On top of a robot's turret is a 54 mm hole, chamfered to 55.6 mm, through which a 0.9 kg steel stop pin is let in from above. The pin's head sits in the hole and takes all the blows; this piece only holds the pin up by an M8 thread in the middle of its head, closes the hole against paint mist, and lifts out together with the pin after a crash. With the hole's centre as zero, two M6 threads lie at y = ±39 mm on a milled flat 64 mm wide and 104 mm long, which has full round ends and is sunk 2 mm into the turret's top, and 400 pieces are needed a year.

The pin weighs 9 N and its head passes the blows straight to the turret, so strength hardly matters. A flat plate does the job, laser cut from S235 and painted.

Its outline is a slot shape, 62 x 102 mm with full round ends. That leaves 1 mm to the edge of the milled flat all round, and (62 − 55.6)/2 = 3.2 mm of land beside the hole, enough to close it. Two 6.6 mm holes take the M6 screws and a 9 mm hole in the middle takes the M8.

The plate is 4 mm thick. It stays flat when the pin is pulled up against it. It is also the handle when a bent pin is drawn out, but only 4 − 2 = 2 mm of its edge stands out of the sunk flat, and fingers find no hold. So it has two M6 threads, cut by the laser at 5 mm and tapped, at x = 14, y = 39 mm and x = −14, y = −39 mm. The two M6 screws, moved over into them, push the plate and the pin up off the flat. They are 16 mm long and lift it by 16 − 4 = 12 mm, so that fingers get under its edge.

The model, in FreeCAD:

```python
"""Stop cover."""

import FreeCAD as App
import Part
from FreeCAD import Vector

CLEAR = {2: 2.4, 3: 3.4, 4: 4.5, 5: 5.5, 6: 6.6, 8: 9, 10: 11, 12: 13.5}

WAIST_STOP_SCREW = 8
WAIST_STOP_COVER = (62, 102)
WAIST_STOP_SPOTS = [(0, 39), (0, -39)]
WAIST_STOP_COVER_SCREW = 6
LID_T = 4

# The cover's own screws, moved over into these threads, push it and the pin up off the flat
STOP_COVER_JACKS = [(14, 39), (-14, -39)]


def round_windows(spots, d):
    return [Part.makeCylinder(d / 2, LID_T + 2, Vector(x, y, -1)) for x, y in spots]


dx, dy = WAIST_STOP_COVER
radius = dx / 2
straight = dy / 2 - radius

edge = Part.Wire([
    Part.LineSegment(Vector(radius, -straight, 0), Vector(radius, straight, 0)).toShape(),
    Part.Arc(Vector(radius, straight, 0), Vector(0, dy / 2, 0), Vector(-radius, straight, 0)).toShape(),
    Part.LineSegment(Vector(-radius, straight, 0), Vector(-radius, -straight, 0)).toShape(),
    Part.Arc(Vector(-radius, -straight, 0), Vector(0, -dy / 2, 0), Vector(radius, -straight, 0)).toShape(),
])
plate = Part.Face(edge).extrude(Vector(0, 0, LID_T))

windows = round_windows(WAIST_STOP_SPOTS, CLEAR[WAIST_STOP_COVER_SCREW]) + round_windows([(0, 0)], CLEAR[WAIST_STOP_SCREW])
taps = round_windows(STOP_COVER_JACKS, WAIST_STOP_COVER_SCREW)
plate = plate.cut(windows + taps)

result = plate
Part.show(result)
```
